Design the main cover of a power regulator; it also hangs the 6.4 kg unit on the wall. Datum: wall plane, middle of the unit; x across, y up, z out.

The heat sink inside is 297 wide and 225.5 long, its fins from z 1 to 33 and its solid base from 33 to 41. Its flanks have M4 threads at y ±77, z 22.5. The wall has M6 holes on 323 x 200. A separate panel closes the upper end, held by M4 screws through the sides at y 105, z 58 and 97. The lid rests at z 118.5, with M4 screws at x ±98, y -106.5; its edges hang inside the sides down to z 110.

Six 16 mm² cables leave downwards from studs at z 74, x -129 to 109, and an earth cable near x 133, z 55. A socket must reach nuts at x -128.7, -29.7 and 69.3, y -96. A clear plastic barrier, 288 x 42 x 1.5, is glued inside the lower end from z 71 to 113; the power cables pass through its slot, 267 x 20 at z 92.5. The case's own earth lead needs an M6 stud inside the left side, at y 20, z 80. Cooling air enters from below. We need 1,000 a year.

One folding in 1.5 mm steel gives the lower end, both sides, the wall flanges and the lid lip, with no joints to weld and no press tool. It is laser cut, folded and powder coated. The earth stud is welded on before coating, and masked.

The sides stand 0.3 clear of the sink for coating and folding errors, and the screws draw them in. The flanges reach 340 overall and carry four 6.5 holes. The sides stop at z 115, because the lid's edges cover the rest.

The end face stops at z 32. It hides the sink's base but leaves the fins open to rising air. Further from the wall, 42 slots of 3 x 30 feed air to the inside, with 2.9 mm webs between them. The power cables share one round-ended opening, 272 x 25, and the earth cable has a 21 mm window. The barrier stands 5 mm proud of the opening's edge nearest the wall, so that the power cables don't lie on cut steel.

The lip is 15 wide and would cover part of each nut's socket, so it has a 20 mm notch over each. Its two 5.4 holes take clinch nuts, 3 mm clear of the bend.

CAD program (FreeCAD, mm):

```python
"""Case, on the brief's datum. "Front" is the unit's lower end (-y), "rear" its upper end."""

import FreeCAD as App
import Part
from FreeCAD import Vector

FIN_PITCH, FIN_GAPS = 9.9, 29
SINK_W = FIN_PITCH * (FIN_GAPS + 1)
DECK = 41  # height of the sink's top face
T, R = 1.5, 1.2
BEND = R + T
WIDTH, DEPTH, HEIGHT = 340, 230, 120
CASE_PLAY = 0.3  # a side, over sink and rear panel, for coats and folding; the screws draw the sides in
HALF_W, HALF_D = SINK_W / 2 + CASE_PLAY + T, DEPTH / 2
WALL_TOP, LIP_TOP, APRON_Z = 115, HEIGHT - T, 32
LIP_L, LIP_W = 280, 15
SOCKET_ROOM = 20  # notch in the front lip over each line nut
APRON_W = 2 * (HALF_W - BEND - T)
WALL_HOLE, WALL_HOLES = 6.5, (323, 200)
OPENING, OPENING_Z = (272, 25), 90
WINDOW, WINDOW_X = 21, 133
VENT, VENTS, VENT_PITCH, VENT_X, VENT_Z = (30, 3), 42, 5.9, -6.5, 55.5
APRON_HOLE, APRON_PITCH, APRON_HOLE_Z = 3.5, 119, 36.5
M4_CLEAR, CLINCH_HOLE = 4.5, 5.4
SIDE_SCREWS = [(y, 22.5) for y in (-77, 77)]
REAR_SCREWS = [(105, z) for z in (58, 97)]
LID_SCREW_X, LID_SCREW_Y = 98, 106.5
PHASES = [10 * FIN_PITCH * n for n in (-1, 0, 1)]
LINE_X, LINE_Y = -3 * FIN_PITCH, -96
LINE_STUDS = [(x + LINE_X, LINE_Y) for x in PHASES]


def fold(corner, along, across):
    """Section of sheet bent square: its outer corner, and the vector of each leg."""
    u, v = along / along.Length, across / across.Length
    centre = (u + v) * BEND
    diagonal = (u + v) / (u + v).Length
    section = Part.Wire([
        Part.Arc(u * BEND, centre - diagonal * BEND, v * BEND).toShape(),
        Part.makePolygon([v * BEND, across, across + u * T, v * BEND + u * T]),
        Part.Arc(v * BEND + u * T, centre - diagonal * R, u * BEND + v * T).toShape(),
        Part.makePolygon([u * BEND + v * T, along + v * T, along, u * BEND]),
    ])
    return Part.Face(section).translated(corner)


def lid_lip(side):
    """The lip that carries two lid screws: side is -1 at the front, 1 at the rear."""
    section = fold(Vector(-LIP_L / 2, side * HALF_D, LIP_TOP),
                   Vector(0, -side * LIP_W, 0), Vector(0, 0, -2 * BEND))
    lip = section.extrude(Vector(LIP_L, 0, 0))
    return lip.cut([Part.makeCylinder(CLINCH_HOLE / 2, T, Vector(x, side * LID_SCREW_Y, LIP_TOP - T))
                    for x in (-LID_SCREW_X, LID_SCREW_X)])


def slot(length, width, x, z, rotation=0):
    """Cutter for a slot through the front, centred at x, z."""
    r = width / 2
    a = length / 2 - r
    outline = Part.Wire([
        Part.LineSegment(Vector(-a, 0, -r), Vector(a, 0, -r)).toShape(),
        Part.Arc(Vector(a, 0, -r), Vector(a + r, 0, 0), Vector(a, 0, r)).toShape(),
        Part.LineSegment(Vector(a, 0, r), Vector(-a, 0, r)).toShape(),
        Part.Arc(Vector(-a, 0, r), Vector(-a - r, 0, 0), Vector(-a, 0, -r)).toShape(),
    ])
    face = Part.Face(outline).rotated(Vector(0, 0, 0), Vector(0, 1, 0), rotation)
    return face.translated(Vector(x, -HALF_D, z)).extrude(Vector(0, T, 0))


def vent_row(x, z):
    return [slot(*VENT, x + (i - (VENTS - 1) / 2) * VENT_PITCH, z, rotation=90) for i in range(VENTS)]


def front_openings():
    """The opening for the power cables, the window for the earth conductor, and the holes in the apron."""
    window = Part.makeBox(WINDOW, T, WINDOW,
                          Vector(WINDOW_X - WINDOW / 2, -HALF_D, VENT_Z - WINDOW / 2))
    window = window.makeFillet(T / 2, [e for e in window.Edges if e.BoundBox.YLength > T / 2])
    holes = [Part.makeCylinder(APRON_HOLE / 2, T, Vector(x, -HALF_D, APRON_HOLE_Z), Vector(0, 1, 0))
             for x in (-APRON_PITCH, 0, APRON_PITCH)]
    return [slot(*OPENING, 0, OPENING_Z), window] + holes


# Half of the front, one side, and its wall flange
wall = fold(Vector(HALF_W, -HALF_D, DECK), Vector(-HALF_W, 0, 0), Vector(0, DEPTH, 0))
wall = wall.extrude(Vector(0, 0, WALL_TOP - DECK))
flange = fold(Vector(HALF_W - T, HALF_D, 0), Vector(WIDTH / 2 - HALF_W + T, 0, 0), Vector(0, 0, DECK))
flange = flange.extrude(Vector(0, BEND - DEPTH, 0))
half = wall.fuse(flange).removeSplitter()
half = half.cut([Part.makeCylinder(M4_CLEAR / 2, HALF_W, Vector(0, y, z), Vector(1, 0, 0))
                 for y, z in SIDE_SCREWS + REAR_SCREWS])
case = half.fuse(half.mirror(Vector(0, 0, 0), Vector(1, 0, 0))).removeSplitter()
case = case.cut([Part.makeCylinder(WALL_HOLE / 2, T, Vector(i * WALL_HOLES[0] / 2, j * WALL_HOLES[1] / 2, 0))
                 for i in (-1, 1) for j in (-1, 1)])

# Apron over the end of the sink's base, and lip
apron = Part.makeBox(APRON_W, T, DECK - APRON_Z, Vector(-APRON_W / 2, -HALF_D, APRON_Z))
case = case.fuse([apron, lid_lip(-1)]).removeSplitter()
case = case.cut([Part.makeCylinder(SOCKET_ROOM / 2, T, Vector(x, y, LIP_TOP - T)) for x, y in LINE_STUDS])
case = case.cut(front_openings() + vent_row(VENT_X, VENT_Z))

result = case.removeSplitter()
Part.show(result)
```
